A crawler in a sewer is found from the surface by a transmitter coil, 15 mm in diameter and 8 mm long, working from 512 Hz to 33 kHz. This part holds the coil outside the brass hull, with its axis along the pipe, and keeps water off it and its soldered joints.

It mounts on an upright hull wall. Take the datum at the centre of a 6 mm hole there, through which the coil's two 1.4 mm leads pass. M3 threads lie 10.5 mm to the left and right of it.

The recess in front of the wall is 52 mm wide, its floor is 22 mm below the datum and its top 23 mm above. The folding camera carrier passes 18 mm from the wall, so nothing may stand out further. Expect sewage, grit and knocks. 150 a year.

A metal holder would shield the coil, so the block is ABS, milled from solid at this volume. It measures 33 x 30 mm and stands 13 mm off the wall, which leaves 5 mm to the passing carrier.

The coil enters from the back, into a pocket 15.1 mm wide and 10.3 mm deep on the datum, straight in front of the lead hole. The coil takes 8 mm of that depth; the other 2.3 mm holds its joints and the potting that seals them. The front is closed, 2.7 mm thick over the pocket, or 1.2 mm where a shallow groove 10 mm wide covers its lower half. This groove, and a notch like it that starts 10 mm above the datum and runs out at the top edge, have their four inner corners rounded to 2 mm, because an end mill can't cut square ones; nothing fits into them.

Two M3 screws pass beside the pocket at 10.5 mm, with 1.25 mm of wall between hole and coil. Their heads sink into recesses 6.2 mm wide and 2 mm deep, so that the carrier can't catch them. Each recess reaches 0.15 mm over the pocket's edge, and there the wall is thinnest, at 0.7 mm.

CAD program (build123d, mm):

```python
"""Sonde block, lying on its back: the origin is the centre of the lead hole at the hull wall, y points up and z away from the wall."""

import math
from build123d import *

SINK = 2.24  # ISO 10642 head over the thread's diameter
SONDE_W = 33
SONDE_H = 30
SONDE_T = 13
SONDE_SCREW = 10.5
SONDE_COIL, SONDE_DEEP = (15, 8), 10.3  # its axis lies along the pipe
CUT = Mode.SUBTRACT
CENTRE = [(0, 0)]


def pair(x, y=0):
    return [(-x, y), (x, y)]


def closed(stretches):
    """A face from single points and three-point arcs, joined by straight lines."""
    stretches, edges = [[Vector(p) for p in s] for s in stretches], []
    for this, following in zip(stretches, stretches[1:] + stretches[:1]):
        if len(this) == 3:
            edges.append(Edge.make_three_point_arc(*this))
        if (this[-1] - following[0]).length > 1e-6:
            edges.append(Edge.make_line(this[-1], following[0]))
    face = Face(Wire(edges))
    return face if face.normal_at().Z > 0 else -face


def outline(corners):
    """A polygon; a corner's third number rounds it."""
    stretches = []
    for k, corner in enumerate(corners):
        p = Vector(corner[:2])
        if len(corner) == 2:
            stretches.append([p])
            continue
        a, b = [(Vector(corners[i % len(corners)][:2]) - p).normalized() for i in (k - 1, k + 1)]
        half, r = math.acos(a.dot(b)) / 2, corner[2]
        stretches.append([p + a * (r / math.tan(half)), p + (a + b).normalized() * (r / math.sin(half) - r), p + b * (r / math.tan(half))])
    return closed(stretches)


def oblong(x0, x1, y0, y1, r=0):
    return outline([(*p, r) if r else p for p in ((x0, y0), (x1, y0), (x1, y1), (x0, y1))])


def pad(face, start, end, plane=Plane.XY, mode=Mode.ADD):
    extrude(plane.offset(start) * face, end - start, dir=plane.z_dir, mode=mode)


def pocket(face, start, end, plane=Plane.XY):
    pad(face, start, end, plane, CUT)


def face_at(level, way=1, plane=Plane.XY):
    """A face at this level of the plane that looks along (1) or against (-1) its normal: gives the places of points on it."""
    return lambda points: [plane.location * Pos(u, v, level) * Rot(0 if way > 0 else 180, 0, 0) for u, v in points]


def drill(places, d, depth, sink=0):
    """Holes into the faces at these places; sink is a countersink's diameter."""
    mouth = [(d / 2, (d - sink) / 2), (sink / 2, 0)] if sink else [(d / 2, 0)]
    tool = Solid.revolve(Plane.XZ * outline([(0, 0), (0, -depth), (d / 2, -depth), *mouth]), 360, Axis.Z)
    add([place * tool for place in places], mode=CUT)


def clearance(places, size, depth, sunk=False):
    d = {1.6: 1.8, 2: 2.2, 2.5: 2.7, 3: 3.4, 4: 4.5, 6: 6.6}[size]
    drill(places, d, depth, SINK * size if sunk else 0)


half_w, half_h = SONDE_W / 2, SONDE_H / 2
with BuildPart() as block:
    pad(oblong(-half_w, half_w, -half_h, half_h, 1), 0, SONDE_T)
    for low, high in ((-half_h - 3, 0), (10, half_h + 3)):  # past the block's edges, so that only the inner corners are rounded
        pocket(oblong(-5, 5, low, high, 2), SONDE_T - 1.5, SONDE_T)
    drill(face_at(0, -1)(CENTRE), SONDE_COIL[0] + 0.1, SONDE_DEEP)
    clearance(face_at(SONDE_T)(pair(SONDE_SCREW)), 3, SONDE_T)
    drill(face_at(SONDE_T)(pair(SONDE_SCREW)), 6.2, 2)

result = block.part
```
